A hose and cable bracket on a robot's elbow is a flat steel plate, 4.76 mm thick, screwed down along its lower edge. Its upper part stands free and flutters as the arm starts and stops. Allow 150 N across the plate. We want it stiffened along one line between the cable opening and the hose tie, where the plate measures 142 mm from edge to edge. The line runs square to the way from the screws to the tie. One end of it meets a lip, 60 mm long and 24 mm high, that is welded to the same face along the plate's edge; the lip's inner face is 6 mm from that edge. The opening's rim is 34 mm from that line, and hoses pass close by, so nothing sharp may stand up. The bracket is mild steel and gets powder-coated when complete. We build 400 a year.

The cheapest stiffener is a strip on edge. I cut it by laser from the same 4.76 mm mild steel as the plate, so it welds without trouble and nests in the same sheet, and it is coated with the bracket.

Height does the work. On a 40 mm strip of plate, a rib 12 mm high raises the second moment of area from 360 to about 4,100 mm⁴, eleven times. More height would only bring it nearer the hoses. The gain is for bending along the rib. From the screws toward the tie the plate bends across it, nearly as easily as before, and there only the lip helps.

It is 112 mm long at the foot, which leaves about 30 mm of the 142 for the weld to run round both ends: 18 mm at the free end and 12 mm at the lip's. The lip takes half of those 12, so the rib is welded all round before the lip goes on. The ends slope in by 8 mm and the upper corners are rounded to 4 mm, so a hose that swings against an end slides off. Left square, as the laser cuts them, the edges along the top and down both ends would chafe a hose that lies across the rib, so they are rounded to 1 mm before the rib is welded on. The edges of the foot stay square for the weld.

CAD program (FreeCAD, mm):

```python
"""Bracket rib."""

import FreeCAD as App
import Part
from FreeCAD import Vector

STAY_T = 4.76
BRACKET_RIB_SIZE = (112, 12)


def make_rib(length, height):
    points = [(-length / 2, 0), (length / 2, 0), (length / 2 - 8, height), (8 - length / 2, height)]
    profile = Part.makePolygon([Vector(x, -STAY_T / 2, z) for x, z in points + points[:1]])
    rib = Part.Face(profile).extrude(Vector(0, STAY_T, 0))
    upper_corners = [e for e in rib.Edges if abs(e.CenterOfMass.y) < 1e-3 and e.CenterOfMass.z > height - 1e-3]
    rib = rib.makeFillet(4, upper_corners)
    # spares the hoses: the edges of both sides are rounded, except along the foot, which is welded
    side_edges = [e for e in rib.Edges if abs(abs(e.CenterOfMass.y) - STAY_T / 2) < 1e-3 and e.CenterOfMass.z > 1e-3]
    return rib.makeFillet(1, side_edges)


result = make_rib(*BRACKET_RIB_SIZE)
Part.show(result)
```
